Two of these link a robot's steering gear to its front wheels, one to each side.
- Ball joints at both ends, 185 mm apart between centres when the wheels point ahead.
- The joints are bought rod ends with an M8 female thread 17 mm deep. Their end faces lie 36 mm from the ball's centre, and a 4 mm nut locks each.
- The distance must be adjustable by a few millimetres, to set the wheels parallel.
- Load: push or pull. A limiter in the gear slips at 70 N m, and at full lock the lever is only 45 mm.
- A kerb at full speed gives up to 5.7 kN on a front tyre, and both may meet it at once. The tyre's middle is 85 mm outside the wheel's steering pivot, and the rod acts 90 mm behind that pivot.
- Exposed to spray and grit under the body.
- 120 a year.

When one wheel is struck, the limiter fixes the force: 70 N m / 0.045 m, about 1,550 N. When both meet a kerb, the two rods push against each other and the limiter feels nothing: 5.7 kN x 85 / 90 is about 5.4 kN. On the M8 thread's 36.6 mm² that is nearly 150 MPa, against 355 MPa at yield, so S355 is strong enough.

Buckling is the other risk. If the whole 185 mm were as thin as the thread's core, it would hold only about 5.1 kN, which is too little. So the middle is left at the bar's 12 mm: with just 10 mm of thread outside each joint, buckling would take nearly 30 kN. The thread yields before that, at 355 MPa x 36.6 mm², or 13 kN, so 13 kN is the rod's limit.

The rod is 141 mm long, so 14 mm enters each rod end and 3 mm of thread depth stays free. Each end is threaded for 24 mm: 14 in the joint, 4 under the lock nut, and 6 to spare. It is turned from bright bar, so the middle needs no cutting, and then zinc plated.

The model, in build123d:

```python
"""Tie rod."""

from build123d import *

LEAD_IN = 0.5
KINGPIN_X = 215
ACKERMANN = 8
PITMAN_HALF = 22
ROD_END_L = 36
ROD_THREAD = 14
TIE_L = KINGPIN_X - ACKERMANN - PITMAN_HALF


def contour(start, *steps, inside=False):
    """Points (r, z) along steps (diameter, up to z), with a lead-in on each outer corner."""
    points, way = [], 1 if inside else -1
    for k, (d, end) in enumerate(steps):
        proud = [d > 0 and (not 0 <= j < len(steps) or way * (steps[j][0] - d) >= 2 * LEAD_IN) for j in (k - 1, k + 1)]
        points += [(d / 2 + way * LEAD_IN, start), (d / 2, start + LEAD_IN)] if proud[0] else [(d / 2, start)]
        points += [(d / 2, end - LEAD_IN), (d / 2 + way * LEAD_IN, end)] if proud[1] else [(d / 2, end)]
        start = end
    return [p for p, q in zip(points, [None, *points]) if p != q]


def turned(outside, inside=None):
    """A round piece about z; outside and inside are (start, (diameter, up to z), ...)."""
    skin_points = contour(*outside)
    core = contour(*inside, inside=True) if inside else [(0, skin_points[0][1]), (0, skin_points[-1][1])]
    with BuildPart() as round_piece:
        with BuildSketch(Plane.XZ):
            Polygon(*skin_points, *core[::-1], align=None)
        revolve(axis=Axis.Z)
    return round_piece.part


TIE_HALF, TIE_THREAD = TIE_L / 2 - ROD_END_L + ROD_THREAD, 24
TIE_ROD = ((-TIE_HALF, (8, TIE_THREAD - TIE_HALF), (12, TIE_HALF - TIE_THREAD), (8, TIE_HALF)),)

result = turned(*TIE_ROD)
```
